The cylinder block of an axial piston pump turns at 1,950 rpm, pressed against a spherical valve face on which it must be free to settle. Heights start at the block's valve face, where it crosses R32.

- A bronze facing covers the valve end up to 2 mm, from R23.5 to R62. It is hollowed to a 400 mm radius, and its rim reaches 2.1 mm below zero. Its nine ports are 12 mm wide at R41, each 9 degrees either side of a cylinder.
- Nine bronze liners, 26.94 mm outside, 24 inside, stand from 9 to 79 mm on a 96 mm circle.
- The shaft has a 45 x 16 x 2.5 JIS spline, 44.5 mm over its tips, from 20 mm up.
- Nine springs, 8 mm outside and 38 long when fitted, press on a bush whose foot is at 84. The bush has a 52.5 mm bore up to 107.
- Loads: 343 bar in the cylinders, 611 N m, and 20 kN sideways at about 99 mm.
- The housing leaves a 138 mm bore.
- 2,400 a year.

The block has to settle on a sphere, so it may not be gripped along its whole length. Only the hub, from 77 to 105 mm, carries the spline, round the height where the side load acts; below that the bore opens to 47 mm. With all teeth sharing, 611 N m presses the flanks at about 30 MPa.

42CrMo4 bar is turned, broached and bored. At 134 mm outside, 5.5 mm of steel stands outside each liner bore: 34.3 × 27 / (2 × 5.5) = 84 MPa, even if the liner carries nothing. Neighbouring bores are 5.8 mm apart.

The spring pockets, 8.5 mm wide and 33 deep, sit between the cylinders at R30.5. That leaves 4.2 mm to the liner bores and 2.75 mm to the centre bore, the thinnest web between holes. Kidney ports go through the floor, 7 mm of steel above the facing, and the 52 mm hub stands inside the bush with 0.25 mm to spare all round.

The model, in build123d:

```python
"""Cylinder block."""

from math import acos, cos, degrees, pi, radians, sin, tan
from typing import NamedTuple
from build123d import *

Z = Vector(0, 0, 1)
BACKLASH = 0.1
LEAD_SLOPE = tan(radians(30))
PISTONS = 9
PITCH_R = 48
BLOCK_R, BLOCK_L, BLOCK_FLOOR, HUB_R, HUB_L, LINER_D, FACING_T = 67, 79, 9, 26, 105, 27, 2
SPRING_R, SPRING_POCKET = 30.5, 33
KIDNEY_R = 41
KIDNEY_W = 12
PORT_ARC = 9
PLATE_R = 62
PISTON_ANGLES = [90 + k * 360 / PISTONS for k in range(PISTONS)]
BLOCK_SPLINE = (2.5, 16, 85, 185)
FLANK, SHIFT = radians(20), 0.8


class Bore(NamedTuple):
    """A round hole from its mouth. kind: drill, flat (square floor), fit (H7), tap, lead (a cone), oil (gun-drilled) or deep (gun-drilled, H7)."""
    at: Vector
    along: Vector
    d: float
    depth: float
    kind: str = "drill"
    pitch: float = 0


def hole(at, along, d, depth, kind="drill"):
    return [Bore(Vector(at), along, d, depth, kind)]


def every(groups):
    return [item for group in groups for item in group]


def polar(r, angle):
    return r * cos(radians(angle)), r * sin(radians(angle))


def drill(bores):
    add([Solid.make_cone(b.d / 2 + b.depth * LEAD_SLOPE, b.d / 2 - LEAD_SLOPE, b.depth + 1, Plane(b.at, z_dir=b.along)) if b.kind == "lead"
         else Solid.make_cylinder(b.d / 2, b.depth + 3, Plane(b.at - 3 * b.along, z_dir=b.along)) for b in bores], mode=Mode.SUBTRACT)


def outline(points):
    """A face through points; a third number is the radius of the arc to that point, clockwise if positive."""
    with BuildSketch(mode=Mode.PRIVATE) as sketch:
        with BuildLine():
            for a, b in zip(points, [*points[1:], points[0]]):
                RadiusArc(a[:2], b[:2], b[2]) if len(b) == 3 else Line(a[:2], b)
        make_face()
    face = sketch.face()
    return face if face.normal_at().Z > 0 else -face


def turned(points):
    revolve(Plane.XZ * outline(points), Axis.Z)


def kidney(start, end, width=KIDNEY_W):
    r = width / 2
    ends = [Wire([Edge.make_three_point_arc(*[polar(KIDNEY_R + s * r, c) for c in (a, (a + b) / 2, b)]),
                  Edge.make_tangent_arc(polar(KIDNEY_R + s * r, b), polar(s, b + 90), polar(KIDNEY_R - s * r, b))])
            for s, a, b in ((1, start, end), (-1, end, start))]
    return Face(Wire(every(end.edges() for end in ends)))


def pitch_r(spline):
    return spline[0] * spline[1] / 2


def tip_r(spline):
    return pitch_r(spline) + 0.9 * spline[0]


def root_r(spline):
    return pitch_r(spline) - 0.2 * spline[0]


def hub_mouth(spline, z, way=1):
    """The chamfer that leads a shaft into a splined hub, from inside to the face at z."""
    return [(pitch_r(spline) - 0.3, z - 1.3 * way), (pitch_r(spline) + 1, z)]


def teeth(spline, hub=False):
    """The section of an involute spline, or the hole that slides on it."""
    m, count = spline[:2]
    base = pitch_r(spline) * cos(FLANK)
    thickness = pi / 2 + 2 * SHIFT * tan(FLANK) + (1 if hub else -1) * BACKLASH / m
    low, high = (pitch_r(spline), tip_r(spline) + m / 4) if hub else (root_r(spline), tip_r(spline))

    def half(r):
        roll = acos(min(base / r, 1))
        return degrees(thickness / count + tan(FLANK) - FLANK - tan(roll) + roll)

    edges, flank, step = [], (low, (low + high) / 2, high), 360 / count
    for a in ((k + 0.5) * step for k in range(count)):
        for arc in ([(r, a - half(r)) for r in flank], [(high, a + i * half(high)) for i in (-1, 0, 1)],
                    [(r, a + half(r)) for r in flank[::-1]], [(low, a + half(low)), (low, a + step / 2), (low, a + step - half(low))]):
            edges.append(Edge.make_three_point_arc(*[polar(*p) for p in arc]))
    return Face(Wire(edges))


BLOCK_OUTSIDE = [(HUB_R - 2, HUB_L), (HUB_R, HUB_L - 6), (HUB_R, BLOCK_L), (BLOCK_R - 1, BLOCK_L), (BLOCK_R, BLOCK_L - 1), (BLOCK_R, 7), (PLATE_R, FACING_T)]
BLOCK_RELIEF_R, BLOCK_SPLINE_Z = 23.5, BLOCK_L - 2  # a short spline near the tilting axis lets the block settle on its sphere
BLOCK_HOLES = every(hole((*polar(PITCH_R, a), BLOCK_L), -Z, LINER_D, BLOCK_L - BLOCK_FLOOR, "fit")
                    + hole((*polar(SPRING_R, a + 180 / PISTONS), BLOCK_L), -Z, 8.5, SPRING_POCKET, "flat") for a in PISTON_ANGLES)
BLOCK_PORTS = [kidney(a - PORT_ARC, a + PORT_ARC) for a in PISTON_ANGLES]

with BuildPart() as block:
    lead = hub_mouth(BLOCK_SPLINE, HUB_L)
    turned([*lead, *BLOCK_OUTSIDE, (BLOCK_RELIEF_R, FACING_T), (BLOCK_RELIEF_R, BLOCK_SPLINE_Z), (lead[0][0], BLOCK_SPLINE_Z)])
    extrude(teeth(BLOCK_SPLINE, hub=True), amount=HUB_L, dir=Z, mode=Mode.SUBTRACT)
    drill(BLOCK_HOLES)
    extrude(BLOCK_PORTS, amount=BLOCK_FLOOR, dir=Z, mode=Mode.SUBTRACT)

result = block.part
```
